The joint between a motor's 120 mm shell and its screwed rear cover must be filled flush, so that washing leaves no crevice. When the cover is home, its shoulder stands 1.2 mm from the shell's end face, which spans 117 to 120 mm diameter round a 116 mm bore. From that shoulder, the cover has a groove 2.8 mm wide with a 112.9 mm floor, then a land of 115.9 mm. The cover turns as it closes and must not drag the part out. Skin temperature may reach 110 °C, with caustic and chlorinated cleaners; 1,200 are needed a year.

Silicone takes the heat and is soft enough to follow the joint, and a moulded ring can have the stepped section that this place needs. But silicone resists caustic and chlorinated cleaners only fairly, and caustic grows stronger as it dries on a hot skin. Before the ring is made, its material must change to a soft, food-grade, peroxide-cured EPDM, which takes both the heat and the cleaners; the shape stays. The outer lip is 1.5 mm thick, so the 1.2 mm joint squeezes it by a fifth. Rubber keeps its volume, so the lip must start short: it is 119.3 mm across when free and swells out to the shell's 120 mm.

A plain flat ring could be wiped out of the joint as the cover turns. This one has a bead on its inner side, 2.3 mm high overall, which sits in the cover's groove. The bore is 112.5 mm, so it is slightly stretched on the 112.9 mm floor. The bead is 115.9 mm outside when free and about 116.3 mm once stretched, so the shell's 116 mm bore squeezes it lightly and it must go in with silicone grease. It reaches 1.1 mm past the shell's end face, and the bore shuts it in. The back is flat, so the mould parts there.

The part in FreeCAD (millimetres):

```python
"""Cover seal. As moulded; z = 0 lies on the cover's shoulder. Its bead is stretched into the cover's groove and shut in by the housing's mouth, so that turning cannot drag it out."""

import FreeCAD as App
import Part
from FreeCAD import Vector

MOUTH_D = 116
COVER_SEAL_D, COVER_SEAL_T = 119.3, 1.5  # free; squeezed by a fifth, it swells flush with the shell
COVER_SEAL_BORE, COVER_SEAL_BEAD = 112.5, 2.3
SPIGOT_PLAY = 0.1

COVER_LAND_D = MOUTH_D - SPIGOT_PLAY

seal = Part.makeCylinder(COVER_SEAL_D / 2, COVER_SEAL_T)
bead = Part.makeCylinder(COVER_LAND_D / 2, COVER_SEAL_BEAD - COVER_SEAL_T, Vector(0, 0, COVER_SEAL_T))
bore = Part.makeCylinder(COVER_SEAL_BORE / 2, COVER_SEAL_BEAD + 2, Vector(0, 0, -1))
seal = seal.fuse(bead).cut(bore).removeSplitter()

rims = [e for e in seal.Edges if abs(e.CenterOfMass.z - COVER_SEAL_BEAD) < 1e-4]
seal = seal.makeFillet(0.5, rims)

result = seal
Part.show(result)
```
